- The driven gear of a ukulele's tuner: it turns the post that winds the string.
- Datum: the post's axis at the underside of the tuner's 1.2 mm base plate.
- Worm: one start, left-handed, module 0.4, 20° pressure angle, pitch diameter 5 mm, lead angle 4.6°. Its axis lies 6.2 mm from the post's and 6.5 mm above the datum.
- Post: 3.65 mm square, 4.9 mm over its corners, from a step at 1.3 mm up to 8.0 mm. A screw with a 5 mm washer clamps the wheel against that step.
- Torque: 215 N mm while tuning, by hand, in grease.
- The base plate must stay free beneath.
- 200,000 a year, open to view and to damp air.

The centre distance settles the teeth. Taking off the worm's 2.5 mm leaves 3.7 mm. Eighteen teeth of module 0.4 have a pitch radius of 3.6 mm, and a profile shift of 0.25 module adds the last 0.1 mm. The teeth lean at the worm's lead angle and are thinned by 0.06 mm for backlash.

The load on them is 215 / 3.6 = 60 N. They are 3.6 mm wide and centred on the worm, so the top face stands at 8.3 mm. That is 0.3 mm above the post's end, and the washer can clamp the wheel.

Below the teeth, a hub reaches down to the post's step and keeps them clear of the plate. It is 6.2 mm across, just under the 6.4 mm root circle, so that the hob runs out freely. The square bore is 3.7 mm, for 0.05 mm of play.

Brass runs well against a steel worm and cuts quickly. The blank is turned, broached and hobbed, then nickel-plated.

The part in CadQuery (millimetres):

```python
"""Wheel. Involute teeth that lean at the worm's lead angle, on a hub with a square bore."""

from math import acos, atan, cos, degrees, pi, radians, sin, tan
import cadquery as cq

MODULE, TEETH, SHIFT, BACKLASH, PRESSURE_ANGLE = 0.4, 18, 0.25, 0.06, 20
TOOTH_DEPTH, LEAD, WHEEL_D = 2.25 * MODULE, pi * MODULE, MODULE * (TEETH + 2 + 2 * SHIFT)
WORM_PITCH_D = 5
LEAD_ANGLE = degrees(atan(MODULE / WORM_PITCH_D))  # under 5 degrees, so that a string can't unwind it
WORM_Z = 6.5
WHEEL_WIDTH = 3.6
HUB_D = 6.2
SQUARE = 3.7
SQUARE_CORNER = 0.3
STRIP = 1.2
END_PLAY = 0.1
WHEEL_SEAT = STRIP + END_PLAY
WHEEL_TOP = WORM_Z + WHEEL_WIDTH / 2


def polar(radius, angle):
    return radius * cos(radians(angle)), radius * sin(radians(angle))


pitch_r, tip_r, alpha = MODULE * TEETH / 2, WHEEL_D / 2, radians(PRESSURE_ANGLE)
root_r, thick = tip_r - TOOTH_DEPTH, LEAD / 2 + 2 * SHIFT * MODULE * tan(alpha) - BACKLASH
twist = -degrees(tan(radians(LEAD_ANGLE)) / pitch_r)  # in each millimetre


def flank(r, middle, side):
    roll = acos(min(pitch_r * cos(alpha) / r, 1))
    return polar(r, middle + side * degrees(thick / 2 / pitch_r + tan(alpha) - alpha - tan(roll) + roll))


mid_r = (root_r + tip_r) / 2
teeth = cq.Workplane("XY").moveTo(*flank(root_r, 0, -1))
for middle in range(0, 360, 360 // TEETH):
    teeth = (
        teeth.threePointArc(flank(mid_r, middle, -1), flank(tip_r, middle, -1))
        .threePointArc(polar(tip_r, middle), flank(tip_r, middle, 1))
        .threePointArc(flank(mid_r, middle, 1), flank(root_r, middle, 1))
        .threePointArc(polar(root_r, middle + 180 / TEETH), flank(root_r, middle + 360 / TEETH, -1))
    )
outline = teeth.close().val()

rim = cq.Solid.makeLoft(
    [
        outline.moved(cq.Location(cq.Vector(0, 0, WORM_Z + z), cq.Vector(0, 0, 1), twist * z))
        for z in (-WHEEL_WIDTH / 2, WHEEL_WIDTH / 2)
    ]
)
hub = cq.Workplane("XY", origin=(0, 0, WHEEL_SEAT)).circle(HUB_D / 2).extrude(WORM_Z - WHEEL_SEAT)
bore = cq.Workplane("XY").rect(SQUARE, SQUARE).extrude(WHEEL_TOP).edges("|Z").fillet(SQUARE_CORNER)

result = cq.Workplane(obj=rim).union(hub).cut(bore)
```
